- Job: a base between a scanning lidar and the thin top shelf of a mobile robot's instrument rack.
- Datum: the lidar's axis, and the shelf's top face.
- Lidar: 96 mm across, 1 kg, 11 W of heat; four M4 threads, 8 mm deep, on a radius of 38 at 45 degrees to the robot's axes. Its lead leaves from the middle of its underside.
- Shelf: aluminium, 1.9 mm thick, with matching screw holes. A grommet on the axis, 20 mm across, stands 2 mm above the shelf.
- Free area on the shelf: 62 mm to each side, 58 mm to the rear and 84 mm to the front; slots lie beyond.
- The lidar must stay square to the shelf while the robot shakes.
- 200 a year, -10 to 40 °C.

At this number a block milled from 6061 plate is the simplest answer, and aluminium also leads the lidar's 11 W into the shelf.

It is 9.5 mm thick. That is far stiffer than the 1.9 mm sheet, so the lidar stands on a flat face that doesn't flex with the shelf. M4 x 16 screws come up from below through shelf and plinth, 11.4 mm together, and leave 4.6 mm in the lidar's threads, short of their 8 mm depth. One set of screws holds all three pieces, so the plinth needs only four 4.5 mm clearance holes and no threads.

A 22 mm hole on the axis clears the grommet's 20 mm rim, so the plinth lies flat, and the lead drops straight through.

The outline is 100 x 123 mm. It carries the lidar's full 96 mm and reaches 74 mm to the front and 49 to the rear, inside the free area. Clear anodising protects it without masking.

CAD program (build123d, mm):

```python
"""Lidar plinth. x to the robot's left, y to its rear, z up from the shelf's top face; the lidar's axis stands at y = 7."""

from math import cos, radians, sin
from build123d import *

CLEAR = {3: 3.4, 4: 4.5, 5: 5.5}  # clearance holes by thread
PLINTH, PLINTH_Y, PLINTH_HOLE = (100, 123, 9.5), -5.5, 22
LIDAR_Y = 7
LIDAR_SCREW_R = 38
LIDAR_SCREWS = [(LIDAR_SCREW_R * cos(radians(a)), LIDAR_Y + LIDAR_SCREW_R * sin(radians(a))) for a in range(45, 360, 90)]

with BuildPart() as plinth:
    with Locations((0, PLINTH_Y)):
        Box(*PLINTH, align=(Align.CENTER, Align.CENTER, Align.MIN))
    with Locations(LIDAR_SCREWS):
        Hole(CLEAR[4] / 2)
    with Locations((0, LIDAR_Y)):
        Hole(PLINTH_HOLE / 2)  # room for the lidar's lead

result = plinth.part
```
